- Function: keep water out where a motor's power lead enters its terminal cap (IP65).
- The lead is round, 7 mm, its centre 5 mm above the frame.
- The room is closed all round when the cap goes on: 9.8 mm wide, 11.4 high from the frame to the cap's ceiling, and 5 long along the lead.
- The cap stands on a gasket, squeezed to 1.15 mm, whose edges form the lowest part of the room's two sides.
- A separate ferrule takes any pull, so this part only seals.
- It is threaded on the lead before the lead's end is fitted.
- The frame may reach about 100 °C at full load.
- Need: 50,000 a year.

To seal, the rubber must press on the lead, the frame, the gasket's edges and three sides of the cap at once. So the block is made larger than its room: 10.2 wide and 12.1 high, with a 6.6 mm hole for the 7 mm lead.

That squeezes every wall by a similar amount. The sides go from 1.8 to 1.4 mm (22%), the bottom from 1.9 to 1.5 (21%) and the top from 3.6 to 2.9 (19%).

Rubber keeps its volume, so it needs somewhere to go. The block is 3.5 mm long when free and grows to about 4.3 in a room of 5; a block that filled the room would keep the cap from closing.

It is moulded in NBR in a simple two-plate mould, with 0.4 mm corner radii. About 100 °C is near the top of NBR's range, so its set after long heating has to be tested.

CAD program (OpenSCAD, mm):

```openscad
// Power bushing.

$fn = 96;

CAP_H = 13;
CAP_WALL = 1.6;
CAP_CABLE_H = 5;
SADDLE_GAP = 9.8;
SQUEEZE = 0.2;
TOP_SQUEEZE = 0.5;
LEAD_GRIP = 0.2;
POWER_BUSHING_L = 3.5;
POWER_D = 7;

CORNER_R = 0.4;

module section() {
    width = SADDLE_GAP + 2 * SQUEEZE;
    height = SQUEEZE + CAP_H - CAP_WALL + TOP_SQUEEZE;

    difference() {
        offset(r = CORNER_R)
            offset(delta = -CORNER_R)
                translate([-width / 2, -SQUEEZE])
                    square([width, height]);
        translate([0, CAP_CABLE_H])
            circle(r = POWER_D / 2 - LEAD_GRIP);
    }
}

linear_extrude(height = POWER_BUSHING_L)
    section();
```
